The last reducer of a robot's wrist needs a ring that clamps it to the wrist housing and shields the gap behind the turning tool flange. Datum: the front face of the reducer's own flange.

- Reducer flange: Ø84, 7 mm thick, with twelve holes on Ø74. Eleven take M3 screws into the housing behind; the twelfth takes a Ø3 dowel
- Reducer body: Ø64, reaching 10 mm forward
- Tool flange: Ø63, turning, from 11 to 25 mm forward; tools centre on its rim, which must be free over at least the front 6 mm
- A 5 mm key, laid across this ring and the tool flange, must set the axis to zero
- Reaction torque: 34 N m at peak
- 300 a year, in dusty halls

The ring is round and lightly loaded: 34 N m over eleven screws at 37 mm radius is 84 N each. Aluminium bar, turned and then drilled on the mill, does this without a pattern.

It matches the reducer's Ø84 outside. Its Ø64.1 bore slips over the body and leaves about 0.6 mm round the turning flange, which keeps coarse dirt out. A length of 18.5 mm covers the rear of the flange and leaves 6.5 mm of its rim free.

The M3 heads sit in counterbores on 11 mm of metal, below the front face. A 5 mm slot, 3 mm deep, crosses the front face for the setting key. The dowel fixes the ring's angle, so the zero is kept when the cap is taken off and refitted.

The part in CadQuery (millimetres):

```python
"""Nose cap. z runs from the wrist centre toward the tool; the front face of the reducer's flange, the datum, lies at z = 85."""

import math
import cadquery as cq

HAND = 110
LEAD_IN = 0.5
CLEAR = {3: 3.4, 4: 4.5, 5: 5.5, 6: 6.6, 8: 9, 10: 11}
COUNTERBORE = {3: 6, 4: 8, 5: 9.5, 6: 11, 8: 14, 10: 17.5}
SMALL_DOWEL_D = 3
ZERO_SLOT_W = 5
ZERO_SLOT_DEPTH = 3
J6_ZERO_R = (28, 46)
J6_FLANGE = 84
J6_FLANGE_T = 7
J6_PCD = 74
J6_SCREW = 3
J6_BODY = 64
WAVE_SCREWS = 12
J6_SEAT = 78
TOOL_RIM = 6.5  # the rim on which a tool centres stands clear of the nose cap


def polar(radius, angle):
    return radius * math.cos(math.radians(angle)), radius * math.sin(math.radians(angle))


def circle_of(count, pcd, start=0):
    return [polar(pcd / 2, start + 360 * k / count) for k in range(count)]


CAP_END = HAND - TOOL_RIM
CAP_START = J6_SEAT + J6_FLANGE_T
NOSE_DOWEL, *NOSE_POINTS = circle_of(WAVE_SCREWS, J6_PCD, 75)  # the dowel passes one of the holes in the reducer's flange
C = LEAD_IN
CAP_SEAT = CAP_START + 11

INNER = cq.selectors.RadiusNthSelector(0)
OUTER = cq.selectors.RadiusNthSelector(-1)

cap = (
    cq.Workplane("XY", origin=(0, 0, CAP_START))
    .circle(J6_FLANGE / 2)
    .circle((J6_BODY + 0.1) / 2)
    .extrude(CAP_END - CAP_START)
)
cap = cap.faces("<Z").edges(INNER).chamfer(C)
cap = cap.faces("<Z").edges(OUTER).chamfer(0.3)
cap = cap.faces(">Z").edges(OUTER).chamfer(4)
cap = cap.faces(">Z").edges(INNER).chamfer(0.3)

cap = (
    cap.faces(">Z")
    .workplane(origin=(0, 0, CAP_END))
    .pushPoints(NOSE_POINTS)
    .cboreHole(CLEAR[J6_SCREW], COUNTERBORE[J6_SCREW], CAP_END - CAP_SEAT)
)
cap = (
    cap.faces(">Z")
    .workplane(origin=(0, 0, CAP_END))
    .pushPoints([NOSE_DOWEL])
    .hole(SMALL_DOWEL_D)
)

# The zero slot runs outward along y.
cap = (
    cap.faces(">Z")
    .workplane(origin=(0, 0, CAP_END))
    .center(0, sum(J6_ZERO_R) / 2)
    .slot2D(J6_ZERO_R[1] - J6_ZERO_R[0] + ZERO_SLOT_W, ZERO_SLOT_W, 90)
    .cutBlind(-ZERO_SLOT_DEPTH)
)

result = cap
```
